- Job: frame a forward camera's window in the nose of a self-driving truck, and close the gap between the outer skin and the steel bar that carries the camera.
- Datum: the bar's front face, on the lens axis.
- The skin's outer face crosses the axis 10.3 mm ahead of the datum and leans back 2 degrees towards the top. The skin is 4 mm thick, with a 50 mm hole.
- The lens is 14 mm across and stands 4 mm ahead of the bar. The camera's own screw holes lie 12 mm each side of the axis.
- The bar has two 3.4 mm holes, 20 mm left and right of the axis. M3 x 8 screws come through its 3 mm wall from behind.
- The window is a disc, 56 mm across and 1.5 mm thick.
- Indoors, with paper dust. No load but a knock.
- 600 a year.

The piece has to reach from a flat bar to a leaning skin and show no screws. A moulded ABS cup does both, and 600 a year repay a small mould.

The cup is 47 mm across at its base and widens with 1 degree of draft, so it passes the 50 mm hole with over 1 mm all round. Its 62 mm flange covers the hole's edge and leans 2 degrees, so it lies flat on the skin.

A recess 56.4 mm wide and 1.5 mm deep takes the window flush. The ledge under it is about 6.5 mm wide, enough for glue.

Walls and floor are 2 mm. Two bosses, 6 mm high over all, take M3 inserts from behind. They merge into the cup's wall, which keeps them out of the view. A 29 mm opening in the floor clears the lens and the camera's screw holes.

The model, in CadQuery:

```python
"""Bezel. A cup that is screwed to the steel bar from behind; its flange leans with the skin.

The origin is the datum on the bar's front face. The part's z points ahead along the lens axis, and its y is up;
in SKIRT_Z, EYE_Z, NOSE_Y and lean_in, z is the height on the truck and y runs aft.
"""

import math
import cadquery as cq

MOULD_DRAFT = 1
DECK_L = 910
SKIRT_Z = 112
DRAFT = 2
EYE_Z = 190
EYE_D = 62
EYE_WINDOW_D, EYE_WINDOW_T, EYE_RISE = 56, 1.5, 3
BEZEL_D, EYE_SCREW, BEZEL_WALL = 47, 20, 2
BUMPER_GAP = 1
SPACER_L = 14
NOSE_Y = -DECK_L / 2 - BUMPER_GAP + SPACER_L


def lean_in(z):
    return (z - SKIRT_Z) * math.tan(math.radians(DRAFT))


r, height = BEZEL_D / 2, NOSE_Y + DECK_L / 2 - lean_in(EYE_Z)
bosses = [(-EYE_SCREW, 0), (EYE_SCREW, 0)]
BEZEL_SEAT = cq.Plane(
    origin=(0, 0, height),
    xDir=(1, 0, 0),
    normal=(0, math.sin(math.radians(DRAFT)), math.cos(math.radians(DRAFT))),
)

cup = cq.Workplane("XY").circle(r).extrude(height + 1, taper=-MOULD_DRAFT)
flange = cq.Workplane(BEZEL_SEAT).circle(EYE_D / 2).extrude(EYE_RISE, taper=3)
window = (
    cq.Workplane(BEZEL_SEAT)
    .workplane(offset=EYE_RISE - EYE_WINDOW_T)
    .circle((EYE_WINDOW_D + 0.4) / 2)
    .extrude(5, taper=-4)
)
hollow = (
    cq.Workplane("XY", origin=(0, 0, BEZEL_WALL))
    .circle(r - BEZEL_WALL)
    .extrude(2 * height, taper=-MOULD_DRAFT)
)
# 6.4 x 7 with corners of 2
screw_bosses = (
    cq.Workplane("XY", origin=(0, 0, BEZEL_WALL + 4))
    .pushPoints(bosses)
    .rect(6.4 - 2 * 2, 7 - 2 * 2)
    .offset2D(2, "arc")
    .extrude(-4, taper=-MOULD_DRAFT)
)
lens_hole = cq.Workplane("XY").circle(29 / 2).extrude(BEZEL_WALL)
screw_holes = cq.Workplane("XY").pushPoints(bosses).circle(4 / 2).extrude(BEZEL_WALL + 4)

result = (
    cup.union(flange)
    .cut(window)
    .cut(hollow)
    .union(screw_bosses)
    .cut(lens_hole)
    .cut(screw_holes)
)
```
